This screw presses a rivet against a turning die with 2 kN and must hold its setting when let go. Distances run backward from the rivet along the screw's axis.

- Fixed nut: 1/2-20 UNF, from 17 to 56 mm.
- In front: a pressing die, with a head 14 mm long and 11 mm in diameter, and a 6.5 mm shank, 10 mm long. An O-ring on the shank holds it, and the user pulls it out by hand.
- To load chain, the screw backs off 20 mm and stays in the nut.
- Obstacle: a lever hub, 19 mm across, ends 81 mm back and 75 mm off the axis. Fingers need 25 mm as they pass it. A 1.2 mm thick vinyl sleeve covers the grip.

It is turned by hand with well under 100 N. Please plan for 3,000 a year.

A single 12.7 mm rod can be both screw and handle. Its 1.27 mm pitch has a lead angle of about 2 degrees, so it locks itself. At 2 kN the thread takes about 2.5 Nm, or 45 N with the hand 55 mm out.

The thread runs from 27 to 67 mm. Backed off by 20 mm, it still has 9 mm in the nut. In front of it the nose is 11 mm in diameter, which passes through the nut's thread. A 6.6 mm socket, 12 mm deep, takes the die's shank, and a 2.5 mm cross hole near its bottom lets air escape past the O-ring.

The arm is 86 mm long to the bend's corner. Bent square, it would pass the hub with less than 10 mm to spare. Bent 70 degrees, it leans back and leaves about 30.

S235 bends easily. The nose is turned, its socket drilled and the thread cut while the rod is straight, since a bent rod can't spin in a lathe. Then the rod is bent. It is blackened.

The part in CadQuery (millimetres):

```python
"""Thrust handle."""

from math import cos, radians, sin, tan
import cadquery as cq

EDGE = 1
BREAK = 0.5
ROD_D = 12.7  # screw and handle
CUP_HEAD = 14
NOSE_BORE = 6.6
NOSE_DEPTH = 12
AIR_D, AIR_Z = 2.5, 24.5  # vents the socket
FEED_NOSE_D = 11
FEED_NOSE_L = 27
FEED_L = 96
HANDLE_L = 86
HANDLE_R = 13
HANDLE_BEND = 70  # the arm leans back, which leaves the fingers 30 of room as it passes the lever hub
FEED_LEAD = (ROD_D - FEED_NOSE_D) / 2


def handle_line(start, arm):
    """The thrust handle's middle line, with its bend rounded."""
    along, up = sin(radians(HANDLE_BEND)), cos(radians(HANDLE_BEND))
    setback = HANDLE_R * tan(radians(HANDLE_BEND / 2))
    return (
        cq.Workplane("XZ")
        .moveTo(0, start)
        .lineTo(0, FEED_L - setback)
        .tangentArcPoint((setback * along, FEED_L + setback * up), relative=False)
        .lineTo(arm * along, FEED_L + arm * up)
    )


handle = (
    cq.Workplane("XY", origin=(0, 0, FEED_NOSE_L + FEED_LEAD))
    .circle(ROD_D / 2)  # 1/2-20 UNF up to 67 mm
    .sweep(handle_line(FEED_NOSE_L + FEED_LEAD, HANDLE_L))
    .faces(">X")
    .edges()
    .chamfer(EDGE)
)

# the nose passes through the nut's thread
nose = (
    cq.Workplane("XZ")
    .polyline([
        (NOSE_BORE / 2 + BREAK, CUP_HEAD),
        (FEED_NOSE_D / 2, CUP_HEAD),
        (FEED_NOSE_D / 2, FEED_NOSE_L),
        (ROD_D / 2, FEED_NOSE_L + FEED_LEAD),
        (0, FEED_NOSE_L + FEED_LEAD),
        (0, CUP_HEAD + NOSE_DEPTH),
        (NOSE_BORE / 2, CUP_HEAD + NOSE_DEPTH),
        (NOSE_BORE / 2, CUP_HEAD + BREAK),
    ])
    .close()
    .revolve(360, (0, 0, 0), (0, 1, 0))
)
air = cq.Workplane("YZ", origin=(0, 0, AIR_Z)).circle(AIR_D / 2).extrude(-FEED_NOSE_D)

result = handle.union(nose).cut(air)
```
